Grippers are bolted to this part, the last piece of a classroom robot arm. Heights count from the wrist's centre along the tool's axis.
- Tool side: face at 66 mm, three M3 threads on a 40 mm circle. Students change grippers often, so the threads must last.
- Load: 0.75 kg with its centre 50 mm beyond the face, in any direction. The drive can twist with 2.35 N m.
- Arm side: a nylon spindle hub, 23 mm across, from 55 to 63. It has three radial M3 threads at height 59, at 60, 180 and 300°.
- Behind it the wrist's dome, radius 53 about the wrist's centre, must stay clear.
- A Hall switch in the dome, at radius 20, has to sense the tool's zero position once a turn: a 5 × 3 mm magnet at 90°.
- Visible, white, cool surroundings. 20 a year.

The load is light: 0.75 × 9.81 × 0.05 = 0.37 N m at the face. If it tips about two of the gripper's screws, the third, 30 mm away, pulls with 12 N. Nothing warm is near. PETG from the filament printer is enough, with the tool face on the bed so that it comes out flat, then painted.

The disc is 50 mm across, which leaves 5 mm outside the bolt circle, and 12 thick. It begins at 54, 1 mm above the dome. A socket 9 mm deep takes the hub and leaves a 3 mm face.

The threads are brass inserts, put in from behind against a 2 mm shoulder. A gripper's screw pulls its insert into the plastic, not out of it.

Three radial screws with sunk heads hold the hub. At 2.35 N m each carries 2.35 / (3 × 0.0115) = 68 N across. They stand midway between the gripper's threads. The magnet is glued into a pocket in the back.

The part in OpenSCAD (millimetres):

```openscad
// Tool flange.

$fn = 96;

TOOL = 66;
PLAY = 0.2;  // on the diameter between hub and socket, but a side round the screws
SEAM = 0.4;  // chamfer at seams
LEAD_IN = 0.5;
SLIP = 0.2;  // on the diameter, round the magnet
MAGNET = [5, 3];  // diameter, height
INDEX_R = 20;
HUB_R = 11.5;
HUB_Z = [55, 63];
// three M3 on a 40 circle
FLANGE_R = 25;
FLANGE_Z = 54;
FLANGE_HOLES_R = 20;
FLANGE_SCREW_Z = 59;

SCREW_D = 3;
HEAD_D = 5.5;
HEAD_H = 3;
LONG = 5.7;  // insert
SUNK = HEAD_H + 0.2;
GRIP = FLANGE_R - HEAD_H - HUB_R + PLAY;  // from the seat of a head inward

eps = 0.01;

// A cylinder with chamfered rims.
module chamfered_disc(r, z0, z1, c) {
    rotate_extrude($fn = 192)
        polygon([
            [0, z0], [r - c, z0], [r, z0 + c],
            [r, z1 - c], [r - c, z1], [0, z1]
        ]);
}

// A bore from below, with a lead-in at its mouth.
module seat(d, mouth, floor_z) {
    rotate_extrude($fn = 192)
        polygon([
            [0, mouth - eps], [d / 2 + LEAD_IN, mouth - eps],
            [d / 2 + LEAD_IN, mouth], [d / 2, mouth + LEAD_IN],
            [d / 2, floor_z], [0, floor_z]
        ]);
}

module thread_hole() {
    // the inserts go in from behind
    translate([0, 0, FLANGE_Z - eps])
        cylinder(r = 2, h = TOOL - 2 - FLANGE_Z + eps);
    translate([0, 0, TOOL - 2 - LONG])
        cylinder(r = 1.7, h = 2 + LONG + eps);
}

// Clearance hole with its counterbore; the head sits at z = 0.
module screw_hole() {
    translate([0, 0, -GRIP])
        cylinder(r = SCREW_D / 2 + PLAY, h = GRIP + eps);
    cylinder(r = HEAD_D / 2 + 0.3, h = SUNK);
}

module tool_flange() {
    difference() {
        chamfered_disc(FLANGE_R, FLANGE_Z, TOOL, SEAM);

        seat(2 * HUB_R + PLAY, FLANGE_Z, HUB_Z[1]);

        for (az = [0, 120, 240])
            rotate([0, 0, az])
                translate([FLANGE_HOLES_R, 0, 0])
                    thread_hole();

        translate([0, INDEX_R, FLANGE_Z - eps])
            cylinder(d = MAGNET[0] + SLIP, h = MAGNET[1] + eps);

        for (az = [60, 180, 300])
            rotate([0, 0, az])
                translate([FLANGE_R - HEAD_H, 0, FLANGE_SCREW_Z])
                    rotate([0, 90, 0])
                        screw_hole();
    }
}

tool_flange();
```
